The end cover between a ball screw axis and its motor; it takes all of the screw's thrust. Datum: frame end face x 0, outward positive; z from the frame's underside; screw axis y 0, z 55.5.

- Frame: 90 wide, 62 high. M5 at y ±38.5, z 48.5 and y ±33.5, z 14.5; 7 mm dowels round the lower pair, standing out 3 mm. Allow 0.2 mm of shift before tightening.
- Bearing pair, 30 outside, x 0 to 18. Outer ring bore 24, corner radius at most 0.3; inner rings turn.
- Clamp ring: thread M36 × 1, 46 mm collar centred in the last 3 mm before the motor face.
- Motor face at x 30: four M5 on a 64 circle, in an upright cross.
- Two push-in buffers, 7 mm holes at y ±22, z 55.5, seated at x 0; heads 10 mm across, 5.5 mm long.
- The nut's stroke ends at x -6; it meets the buffers at x -5.5.
- Guard: 76 wide, crown at z 85.5, side lips down to z 75; rests at z 79.5, ends at x 12.5, M4 at x 6.5, y ±25.

Thrust 810 N either way, torque 3.1 N m. Yearly need: 3,000.

Thrust and alignment decide this part. It is die-cast in A380 with 2.5 mm walls and 3 mm ribs, then machined where it locates something, and painted. That includes the two end faces: the one at x 0 squares the bearings to the frame and the one at x 30 squares the motor. A cast face of this size can be 0.2 mm out of flat, which over 89 mm tilts the bearings by 0.13°. So the casting has 0.4 mm of stock on both faces, machined off to x 0 and x 30. The one at x 0 is milled first, up to 0.2 mm from the bearing boss; the cover then lies on it while the other is faced in one clamping with the bore.

The bearing pair sits in a 30 mm H7 bore against a shoulder 3 mm thick, on a boss that reaches into the frame. It is 3 mm clear of the nut at the end of the stroke and 2.5 mm when the nut meets the buffers. In shear the shoulder sees 810 / (π × 30 × 3) = 2.9 MPa from the thrust. The clamp ring's force adds to that: even 5,000 N of it would make 5,810 / 283 = 21 MPa, far below the 190 MPa or so that A380 bears in shear. Its cored hole clears the inner rings, and the seat's corner is R0.2 so that the outer ring lies flat. Bore, M36 thread and 46 mm register are turned in one clamping, so the motor centres on the bearings.

Dowel seats of 7.5 mm let the cover follow the screw before it is tightened.

The upper motor thread is centred at z 87.5, so the crown has to rise to 94. The side threads pass close to the upper frame screws. Counterbores of 9.5 mm leave 2.3 mm of metal there.

The part in CadQuery (millimetres):

```python
"""Drive cover.

The profile is the brief's frame, the top cover its guard and the bearing ring its clamp ring. Some functions can also make
the cover for the axis's other end, which isn't built here; the cable notch is only for that one.
"""

import math
import cadquery as cq

AXIS_Z = 55.5  # height of the ball screw
PITCH = {3: 0.5, 4: 0.7, 5: 0.8, 6: 1.0}  # ISO coarse threads
DRILL_POINT = 140
LEAD_IN = 0.4  # chamfer on seats and edges
PROFILE_H = 62
SLOT_DEEP = 4.6
SENSOR_SLOT_Z = 27.5
UPPER_SCREW, LOWER_SCREW = (38.5, 48.5), (33.5, 14.5)  # y, z of the end covers' M5 screws
END_SCREWS = [(side * y, z) for y, z in (UPPER_SCREW, LOWER_SCREW) for side in (-1, 1)]
DOWELS = [(side * LOWER_SCREW[0], LOWER_SCREW[1]) for side in (-1, 1)]
DOWEL_D = 7
DOWEL_SEAT = 4  # pressed to the floor of an H7 seat in the profile; the cover's seat is as deep
DOWEL_SLIP = 0.5  # the cover's seats are reamed this much over, so that its bearing can follow the nut's line
CARRIAGE_W = 100
JOURNAL_D = 10
FIXED_BEARING = (JOURNAL_D, 30, 9, 16.4, 24, 5.5)  # 7200 B, a pair back to back
PAIR_L = 2 * FIXED_BEARING[2]
PAIR_SEAT_R = 0.2  # corner of the pair's seat; the outer ring's narrow face allows 0.3 at most
ARCH_R = 180
TOP_W = 76
TOP_LIP_Z = 75
TOP_LAND_Z = 79.5
TOP_GAP = 0.5  # to the end covers
TOP_SCREW_Y = 25
TOP_SCREW_END = 6
END_W, END_BOTTOM, END_SHOULDER = 89, 0.5, 6
END_DRAFT, EDGE_R = 1, 0.8
END_WALL, RIB, CAST_R, ROOT_R = 2.5, 3, 1.5, 0.5
CAST_STOCK = 0.4
MILL_GAP = 0.2  # the mill that faces the joint stays this far off the bearing's boss
SCREW_CORE_D, MOTOR_CORE_D = 4.8, 3.7  # leads for the drills
END_SINK, END_NOTCH, IDLE_SINK_D = 5.2, 6, 11
DRIVE_SINK_D = 9.5  # cut in one clamping with the motor's threads, which stand 2.3 of metal away
END_HOLE = 5.5
SCREW_BOSS_D, DOWEL_BOSS_D, SINK_BOSS_D, BUFFER_BOSS_D, MOTOR_BOSS_D = 10, 12, 16, 11.5, 11
POCKET_CROWN = 86.5  # the coring ends just over the top cover's end
PAD_W, PAD_H, PAD_THREAD = 7, 6.5, 9  # under the top cover's screws
IDLE_BOSS_L = 7
CABLE_NOTCH_H = 8  # not used in this cover
DRIVE_T, DRIVE_CROWN, DRIVE_STEP = 30, 94, 13
DRIVE_FLOOR, DRIVE_BOSS_D, DRIVE_BOSS_L, DRIVE_DRAFT = 25, 40, 3, 2
MOTOR_PCD, MOTOR_THREAD = 64, 10  # four M5
MOTOR_HOLES = [(MOTOR_PCD / 2 * y, AXIS_Z + MOTOR_PCD / 2 * z) for y, z in ((1, 0), (0, 1), (-1, 0), (0, -1))]
BOSS_D = 46
REGISTER = 3
RING_THREAD_D = 36
RING_PITCH = 1
RING_ROOM = PAIR_L + 0.5  # the thread's core hole ends here
RING_TAPPED = 10  # from the motor face
BUFFER_Y = 22
BUFFER_D = 10
BUFFER_SEAT_D, BUFFER_SEAT = 7, 6
BUFFERS = [(way * BUFFER_Y, AXIS_Z) for way in (-1, 1)]


def rounded(corners):
    """A polygon from corners (u, v) or (u, v, radius)."""
    shape = cq.Face.makeFromWires(cq.Wire.makePolygon([c[:2] for c in corners], close=True))
    for u, v, radius in [c for c in corners if len(c) == 3]:
        corner = [p for p in shape.Vertices() if math.dist(p.toTuple()[:2], (u, v)) < 1e-6]
        shape = shape.fillet2D(radius, corner)
    return cq.Sketch().face(shape.outerWire())


def symmetric(half):
    """A section from the corners of its right half, listed upward."""
    return rounded([*half, *[(-c[0], *c[1:]) for c in reversed(half)]])


def arch(crown, radius=ARCH_R):
    return cq.Sketch().push([(0, crown - radius)]).circle(radius).reset()


def across(x, toward=1):
    """Places on the plane at x, facing +x or -x."""
    return lambda y, z: cq.Location(cq.Plane(origin=(x, y, z), xDir=(0, toward, 0), normal=(toward, 0, 0)))


def copies(tool, places):
    """The same tool at each of the places."""
    return cq.Compound.makeCompound([tool.val().moved(place) for place in places])


def point_length(d):
    return d / 2 / math.tan(math.radians(DRILL_POINT / 2))


def drilled_depth(size, thread):
    """Core holes go three pitches past the thread."""
    return thread + 3 * PITCH[size]


def drilled(d, depth):
    """A blind hole from z = 0 down, with its drill point."""
    return (
        cq.Workplane("XZ")
        .polyline([(0, 0), (0, -depth - point_length(d)), (d / 2, -depth), (d / 2, 0)])
        .close()
        .revolve(360, (0, 0, 0), (0, 1, 0))
    )


def tapped(size, thread, depth=None):
    """A blind thread from z = 0 down, in its core hole."""
    core = drilled(size - PITCH[size], depth or drilled_depth(size, thread))
    return core.union(cq.Workplane("XY").circle(size / 2).extrude(-thread))


def lead_in(d, edge=LEAD_IN):
    """The chamfer at the mouth of a bore, from z = 0 down."""
    return cq.Workplane(obj=cq.Solid.makeCone(d / 2 + edge, d / 2, edge, dir=cq.Vector(0, 0, -1)))


def cored(d, depth, angle):
    """A cast hole from z = 0 down."""
    end_r = d / 2 - depth * math.tan(math.radians(angle))
    hole = cq.Workplane(obj=cq.Solid.makeCone(d / 2, end_r, depth, dir=cq.Vector(0, 0, -1)))
    return hole.edges("<Z").fillet(ROOT_R)


def drafted(sketch, depth, angle, x=0, toward=1):
    """A sketch in y and z, symmetric about y = 0, drawn out from the plane at x with a draft."""
    plane = cq.Plane(origin=(x, 0, 0), xDir=(0, toward, 0), normal=(toward, 0, 0))
    return cq.Workplane(plane).placeSketch(sketch).extrude(depth, taper=angle)


def end_outline(crown):
    side, upper = END_W / 2, TOP_W / 2 + 0.3
    return (
        symmetric([(side, END_BOTTOM, 2), (side, PROFILE_H, 2), (upper, PROFILE_H + END_SHOULDER, 6), (upper, crown + 1)])
        .face(arch(crown), mode="i")
        .vertices(">Y")
        .fillet(2)
        .reset()
    )


def rib(start, end):
    (y0, z0), (y1, z1) = start, end
    angle = math.degrees(math.atan2(z1 - z0, y1 - y0))
    return cq.Sketch().push([((y0 + y1) / 2, (z0 + z1) / 2)]).slot(math.dist(start, end), RIB, angle).reset()


def end_pockets(boss_d, notched):
    """What is cored out between the walls, bosses and ribs."""
    inner, upper, axis = END_W / 2 - END_WALL, TOP_W / 2 - END_WALL, (0, AXIS_Z)
    pad_in, pad_out, pad_low, land = TOP_SCREW_Y - PAD_W / 2, TOP_SCREW_Y + PAD_W / 2, TOP_LAND_Z - PAD_H, TOP_LAND_Z + CAST_STOCK
    blocks = [[  # the pad, on a strut from the wall
        (pad_in, land, CAST_R), (pad_in, pad_low, CAST_R), (pad_out - 1, pad_low, 4), (TOP_W / 2, pad_low - RIB - 1),
        (TOP_W / 2, pad_low - 1), (pad_out, pad_low + RIB - 0.5), (pad_out, land, CAST_R),
    ]]
    if notched:  # wall behind the cable notch, which runs down into the dowel's boss
        back, high = END_W / 2 - SLOT_DEEP - END_WALL, SENSOR_SLOT_Z + CABLE_NOTCH_H / 2 + END_WALL
        blocks.append([(back, LOWER_SCREW[1]), (END_W, LOWER_SCREW[1]), (END_W, high), (back, high, END_WALL)])
    ribs = [(LOWER_SCREW, (END_W, LOWER_SCREW[1])), (LOWER_SCREW, axis), (UPPER_SCREW, (BUFFER_Y, AXIS_Z))]

    pockets = (
        symmetric([(inner, END_BOTTOM + END_WALL), (inner, PROFILE_H - 1), (upper, PROFILE_H - 1 + END_SHOULDER, 8), (upper, POCKET_CROWN + 1)])
        .face(arch(POCKET_CROWN), mode="i")
        .push([axis])
        .circle(boss_d / 2, mode="s")
        .push(DOWELS)
        .circle(DOWEL_BOSS_D / 2, mode="s")
        .push([(way * END_W / 2, UPPER_SCREW[1]) for way in (-1, 1)])
        .slot(END_W - 2 * UPPER_SCREW[0], SCREW_BOSS_D, mode="s")
        .push(BUFFERS)
        .circle(BUFFER_BOSS_D / 2, mode="s")
        .reset()
        .face(rib((0, 0), axis), mode="s")
    )
    for way in (-1, 1):
        for block in blocks:
            pockets = pockets.face(rounded([(way * c[0], *c[1:]) for c in block]), mode="s")
        for start, end in ribs:
            pockets = pockets.face(rib((way * start[0], start[1]), (way * end[0], end[1])), mode="s")

    smooth = cq.Sketch()
    for pocket in pockets.clean():
        for core in pocket.outerWire().offset2D(-CAST_R):  # in and out again rounds every corner
            for outline in core.offset2D(CAST_R):
                smooth = smooth.face(outline)
    return smooth


def end_casting(thick, crown, step, floor, boss_d, boss_l, inner_draft, notched=False, motor=False):
    """What both end covers share. The one for the motor has stock in its counterbores, and its buffers stand on the joint's level."""
    sink_d, sink = (DRIVE_SINK_D - 2 * CAST_STOCK if motor else IDLE_SINK_D), END_SINK  # the motor's face has stock, which leaves as much on the floor
    buffer_l = 0 if motor else boss_l

    raised = cq.Sketch()  # the floor is raised behind the counterbores
    for y, z in END_SCREWS:
        raised = raised.push([(math.copysign(END_W / 2, y), z)]).slot(END_W - 2 * abs(y), SINK_BOSS_D)
    raised = raised.reset().rect(END_W - 1.5, 2 * PROFILE_H, mode="i")

    # the bearing's boss reaches into the profile; it carries the buffers or gives way to them
    buffer_r, mode = (BUFFER_D / 2 + 0.5, "s") if motor else (BUFFER_BOSS_D / 2, "a")
    bosses = (
        cq.Sketch()
        .push([(0, AXIS_Z)])
        .circle(boss_d / 2)
        .push(BUFFERS)
        .circle(buffer_r, mode=mode)
        .reset()
        .vertices(">Y or <Y")
        .fillet(CAST_R)
        .reset()
    )

    notches = (  # the upper counterbores open to the side
        cq.Sketch()
        .push([(way * END_W / 2, UPPER_SCREW[1]) for way in (-1, 1)])
        .rect(END_W - 2 * UPPER_SCREW[0], END_NOTCH)
        .reset()
    )

    coring = drafted(end_pockets(boss_d, notched), floor, inner_draft).edges(">X").fillet(ROOT_R)
    casting = (
        drafted(end_outline(crown), thick, END_DRAFT)
        .edges(">X")
        .fillet(EDGE_R)
        .cut(coring)
        .union(drafted(raised, 2, 40, floor + 0.5, -1))
        .cut(top_cover_room(step, inner_draft))
        .union(drafted(bosses, boss_l, 4, toward=-1))
        .cut(copies(cored(BUFFER_SEAT_D - 2 * CAST_STOCK, buffer_l + floor, inner_draft),
                    [across(-buffer_l, -1)(y, z) for y, z in BUFFERS]))
    )
    if motor:  # bosses behind the motor's threads
        casting = casting.union(copies(cored(MOTOR_BOSS_D, floor - step - 0.5, 3), [across(floor + 1)(y, z) for y, z in MOTOR_HOLES]))
    casting = casting.cut(copies(cored(sink_d, sink, 4), [across(thick)(y, z) for y, z in END_SCREWS]))
    casting = casting.cut(drafted(notches, sink, 4, thick, -1))
    for face, share in ((across(0, -1), 0.7), (across(thick - sink), 0.3)):  # screw holes, cored from both halves
        core = cored(SCREW_CORE_D, share * (thick - sink - END_WALL), 2.5)
        casting = casting.cut(copies(core, [face(y, z) for y, z in END_SCREWS]))
    seat = cored(DOWEL_D + DOWEL_SLIP - 2 * CAST_STOCK, DOWEL_SEAT - CAST_STOCK, 4)
    return casting.cut(copies(seat, [across(0, -1)(y, z) for y, z in DOWELS]))


def top_cover_room(step, angle):
    """The step that the top cover's end lies in."""
    lip = TOP_LIP_Z - TOP_GAP - step * math.tan(math.radians(angle))  # the gap is least at the step's face
    land, pad = TOP_LAND_Z + CAST_STOCK, TOP_SCREW_Y + PAD_W / 2 + RIB
    above = symmetric([(CARRIAGE_W, land + 1), (CARRIAGE_W, 2 * land)])
    beside = (
        cq.Sketch()
        .push([(way * (pad + CARRIAGE_W) / 2, (lip + 2 * land) / 2) for way in (-1, 1)])
        .rect(CARRIAGE_W - pad, 2 * land - lip)
        .reset()
    )
    return drafted(above, step, angle).union(drafted(beside, step, angle))


def end_machining(step):
    """Cuts that both end covers share: screw holes, the dowels' seats and the top cover's pads."""
    seats = [across(0, -1)(y, z) for y, z in DOWELS]
    pads = (
        cq.Workplane("XY")
        .box(step + IDLE_BOSS_L, TOP_W, 2, centered=(False, True, False))
        .translate((-IDLE_BOSS_L, 0, TOP_LAND_Z))
    )
    pad_screws = [cq.Location(cq.Vector(step - TOP_GAP - TOP_SCREW_END, way * TOP_SCREW_Y, TOP_LAND_Z)) for way in (-1, 1)]
    return (
        cq.Workplane("YZ")
        .pushPoints(END_SCREWS)
        .circle(END_HOLE / 2)
        .extrude(DRIVE_T)
        .union(copies(drilled(DOWEL_D + DOWEL_SLIP, DOWEL_SEAT), seats))
        .union(copies(lead_in(DOWEL_D + DOWEL_SLIP), seats))
        .union(pads)
        .union(copies(tapped(4, PAD_THREAD), pad_screws))
    )


def drive_casting():
    stock = 2 * CAST_STOCK
    # Both end faces have stock, so the casting begins that much before x = 0 and ends that much past DRIVE_T
    casting = end_casting(DRIVE_T + stock, DRIVE_CROWN, DRIVE_STEP + CAST_STOCK, DRIVE_FLOOR + CAST_STOCK,
                          DRIVE_BOSS_D, DRIVE_BOSS_L - CAST_STOCK, DRIVE_DRAFT, motor=True).translate((-CAST_STOCK, 0, 0))
    casting = casting.cut(copies(cored(MOTOR_CORE_D, MOTOR_THREAD, 3), [across(DRIVE_T + CAST_STOCK)(y, z) for y, z in MOTOR_HOLES]))
    for x, d, end in ((DRIVE_T, BOSS_D, DRIVE_T - REGISTER), (DRIVE_T - REGISTER, RING_THREAD_D - RING_PITCH, RING_ROOM), (RING_ROOM, FIXED_BEARING[1], 0)):
        casting = casting.cut(copies(cored(d - stock, x - end, 2.2), [across(x + CAST_STOCK)(0, AXIS_Z)]))
    # the shoulder clears the inner rings
    shoulder = cored(FIXED_BEARING[4], DRIVE_BOSS_L + CAST_STOCK + ROOT_R, 4)
    return casting.cut(copies(shoulder, [across(CAST_STOCK)(0, AXIS_Z)]))


joint = (  # the joint's face, milled round the bearing's boss and under the buffers
    cq.Workplane("YZ")
    .rect(2 * END_W, 2 * DRIVE_CROWN)
    .moveTo(0, AXIS_Z)
    .circle(DRIVE_BOSS_D / 2 + MILL_GAP)
    .extrude(-DRIVE_BOSS_L)
    .pushPoints(BUFFERS)
    .circle(BUFFER_D / 2 + 0.5 - MILL_GAP)
    .extrude(-DRIVE_BOSS_L)
)
motor_face = cq.Workplane("YZ", origin=(DRIVE_T, 0, 0))

cover = (
    drive_casting()
    .cut(joint)
    .cut(cq.Workplane("YZ", origin=(DRIVE_T, 0, 0)).rect(2 * END_W, 2 * DRIVE_CROWN).extrude(2 * CAST_STOCK))  # the motor's face
    .cut(end_machining(DRIVE_STEP))
    .copyWorkplane(motor_face)
    .pushPoints([(0, AXIS_Z)])
    .circle(BOSS_D / 2)
    .cutBlind(-REGISTER)  # H7, centres the bearing ring
    .pushPoints([(0, AXIS_Z)])
    .circle(RING_THREAD_D / 2)
    .cutBlind(-RING_TAPPED)
    .pushPoints([(0, AXIS_Z)])
    .circle((RING_THREAD_D - RING_PITCH) / 2)
    .cutBlind(-(DRIVE_T - RING_ROOM))
    .pushPoints([(0, AXIS_Z)])
    .circle(FIXED_BEARING[1] / 2)
    .cutBlind(-DRIVE_T)  # H7
)
cover = (
    cover.edges("%CIRCLE")
    .filter(lambda e: abs(e.radius() - FIXED_BEARING[1] / 2) < 1e-4 and abs(e.Center().x) < 1e-4)
    .fillet(PAIR_SEAT_R)
)
cover = (
    cover.cut(copies(tapped(5, MOTOR_THREAD), [across(DRIVE_T)(y, z) for y, z in MOTOR_HOLES]))
    .copyWorkplane(motor_face)
    .pushPoints(END_SCREWS)
    .circle(DRIVE_SINK_D / 2)
    .cutBlind(-END_SINK)
    .cut(copies(drilled(BUFFER_SEAT_D, BUFFER_SEAT), [across(0, -1)(y, z) for y, z in BUFFERS]))
)

result = cover
```
